- A lip seal on a propeller shaft is pushed inward by up to 30 m of water. This piece backs the seal and keeps a store of grease behind it.
- Datum: the seal's inner face, plus inward. The seal is 6 x 16 x 7 mm.
- A circlip's face stands at +5.4. It grips a groove in the housing and reaches in to about 12.5 mm diameter.
- Housing bore between them: 15 H7, aluminium.
- The shaft is 5.97 mm and turns at 4,500 rpm; it must not be touched.
- Goes in by hand from the seal's side. 5 a year.

The water pushes on the ring between a 16 mm seal and a 6 mm shaft: 0.3 MPa x 173 mm² = 52 N. That has to reach the circlip near its rooted edge, so the piece is a cup. A 1.5 mm wall backs the seal, and a rim of 12 to 14.9 mm diameter carries the load to the circlip at under 2 MPa.

The hollow of the cup opens inward and holds about 0.3 ml of grease round the shaft. The 6.4 mm bore clears the shaft by 0.2 mm all round, yet supports the seal close to it. At 14.9 mm outside it slides into the housing by hand, and its inner edge is chamfered.

It is turned and parted off from 6061 bar, the housing's own metal.

The model, in CadQuery:

```python
"""Seal support. Backs the lip seal and leads the water's push into the circlip; its hollow is packed with grease."""

import cadquery as cq

MOUTH_EDGE = 0.3
SEAL_W = 7
SEAL_X = 2.5
BEARINGS_X = (16, 41)
CIRCLIP_X = BEARINGS_X[0] - 0.1
CIRCLIP_T = 1
SUPPORT_D, SUPPORT_BORE, SUPPORT_WALL, GREASE_D = 14.9, 6.4, 1.5, 12  # the ring between seal and circlip
SUPPORT_L = CIRCLIP_X - CIRCLIP_T - SEAL_X - SEAL_W


def seal_support_section():
    r = SUPPORT_D / 2
    return cq.Workplane("XY").polyline([
        (0, SUPPORT_BORE / 2),
        (0, r),
        (SUPPORT_L - MOUTH_EDGE, r),
        (SUPPORT_L, r - MOUTH_EDGE),
        (SUPPORT_L, GREASE_D / 2),
        (SUPPORT_WALL, GREASE_D / 2),
        (SUPPORT_WALL, SUPPORT_BORE / 2),
    ]).close()


ring = seal_support_section().revolve(360, (0, 0, 0), (1, 0, 0))

result = ring
```
